A moving slide table needs a solid block on its side that runs into a fixed stop bolt at the end of each outward stroke. The estimated blow is 1,000 N, repeated every cycle.

The table is hardened steel. Its side face has a recess 18.5 mm wide along the travel and 0.5 mm deep, with two blind M4 threads 8.3 mm apart. Their midpoint is the datum. The threads are 4.25 mm deep. The table's side runs from 6 mm below the datum to about 3 mm above, where a chamfer starts; its top is 4.8 mm above.

The bolt's flat tip is 6.5 mm in diameter. Its axis is parallel to the travel, 10 mm out from the table's side and 1.2 mm below the datum. Contact must happen 10 mm ahead of the datum. We build 1,000 a year.

Screws in clearance holes could slip under repeated blows like this, so the recess must take them. The block has a tongue 18.44 mm wide that fills the recess with 0.03 mm on each side. About 8 mm of flank height bears: 1,000 / (8 x 0.5) = 250 MPa. That calls for 42CrMo4, milled and nickel plated.

The tongue seats on the recess floor and the shoulders stand 0.2 mm clear, so the block cannot rock on two levels.

It is 20 mm long, which puts the contact face 10 mm ahead, and it stands 12 mm out to cover most of the bolt's tip. The blow acts 10 mm out and tries to roll the block off with 10 N·m. The front screw then takes about 650 N, well within an M4. Counterbores 5.7 mm deep sink the heads and let M4x10 screws reach the short threads without bottoming.

The part in build123d (millimetres):

```python
"""Stop dog. The brief's datum, midway between the screws, is at x = 0, z = 25.2; the table's side face is at y = 0, and the block stands out toward -Y."""

from typing import NamedTuple
from build123d import *

PITCH = {2: 0.4, 2.5: 0.45, 3: 0.5, 4: 0.7, 5: 0.8, 8: 1.0}  # ISO 261; M8 is the fine thread
CLEAR = {2: 2.2, 2.5: 2.9, 3: 3.4, 4: 4.5}  # ISO 273
SINK = {3: 5.9, 4: 7.4}  # counterbores
POINT = 0.3  # a drill's point, in diameters
LEAD_IN = 0.3
PAD_W = 18.5
PAD_DEPTH = 0.5
DOG_L, DOG_W, DOG_Z, DOG_CHAMFER, DOG_CORNER = 20, 12, (20.3, 29.8), 0.5, (0.7, 1.4)
TONGUE_GAP = 0.2  # of a tongue and its shoulders only one seats, and the other stands clear
DOG_PITCH, DOG_SCREW_Z, DOG_SINK = 8.3, 25.2, 5.7
SLIDE_PLAY = 0.03
Y = Vector(0, 1, 0)
Z = Vector(0, 0, 1)
SIDES = (-1, 1)
LOW = (Align.CENTER, Align.CENTER, Align.MIN)


class Holes(NamedTuple):
    """Like holes. kind: drill, ream, tap or flat (a counterbore); depth: of the full size; wall: what a through hole passes;
    lead: the chamfer at the mouth; point: the drill's, 0 for a flat floor."""
    kind: str
    d: float
    depth: float
    into: Vector
    at: list
    wall: float = 0
    lead: float = 0
    point: float = POINT

    @property
    def mouth(self):
        """Every reamed hole has a lead-in."""
        return LEAD_IN if self.kind == "ream" else self.lead

    @property
    def pilot(self):
        """Diameter and depth of the drill that goes first."""
        if self.kind == "tap":
            return self.d - PITCH[self.d], self.wall or self.depth + 1.6 * PITCH[self.d]
        if self.kind == "ream":
            return round(self.d, 1) - (0.1 if self.d < 3 else 0.2), self.wall or self.depth + 0.6
        return self.d, self.wall or self.depth


def through(kind, d, wall, into, at, lead=0):
    return Holes(kind, d, wall, into, at, wall, lead)


def sunk(size, wall, depth, into, at, d=None):
    """Clearance holes with a counterbore for a cap screw."""
    return [through("drill", CLEAR[size], wall, into, at), Holes("flat", d or SINK[size], depth, into, at)]


DOG_HOLES = sunk(4, DOG_W + PAD_DEPTH, DOG_SINK, Y, [(s * DOG_PITCH / 2, -DOG_W, DOG_SCREW_Z) for s in SIDES])


def drill(*groups):
    """Cuts holes into the part being built."""
    for h in groups:
        d, depth = h.pilot
        with Locations(*[Plane(p, z_dir=h.into).location for p in h.at]):
            Cylinder(h.d / 2, h.depth, align=LOW, mode=Mode.SUBTRACT)
            if depth > h.depth:
                Cylinder(d / 2, depth, align=LOW, mode=Mode.SUBTRACT)
            if h.kind != "flat" and h.point and not h.wall:
                with Locations((0, 0, depth)):
                    Cone(d / 2, 0, h.point * d, align=LOW, mode=Mode.SUBTRACT)
            if h.mouth:
                Cone(h.d / 2 + h.mouth, h.d / 2, h.mouth, align=LOW, mode=Mode.SUBTRACT)


def block(xs, ys, zs, mode=Mode.ADD):
    """A box between two values on each axis."""
    with Locations((sum(xs) / 2, sum(ys) / 2, sum(zs) / 2)):
        Box(*(abs(b - a) for a, b in (xs, ys, zs)), mode=mode)


def outline(points, plane=Plane.XY):
    with BuildSketch(plane) as sketch:
        with BuildLine():
            Polyline(*points, close=True)
        make_face()
    return sketch.sketch


def both_sides(half):
    """A symmetric outline from its right half."""
    return [*half, *[(-a, b) for a, b in reversed(half)]]


half = [(DOG_L / 2, -DOG_W), (DOG_L / 2, -TONGUE_GAP - DOG_CORNER[1]), (DOG_L / 2 - DOG_CORNER[0], -TONGUE_GAP)]
with BuildPart() as dog:
    extrude(outline(both_sides(half), Plane.XY.offset(DOG_Z[0])), DOG_Z[1] - DOG_Z[0], dir=Z)
    chamfer(dog.faces().sort_by(Axis.Y)[0].edges(), DOG_CHAMFER)
    block((SLIDE_PLAY - PAD_W / 2, PAD_W / 2 - SLIDE_PLAY), (-TONGUE_GAP, PAD_DEPTH), DOG_Z)  # the tongue takes the blow
    drill(*DOG_HOLES)

result = dog.part
```
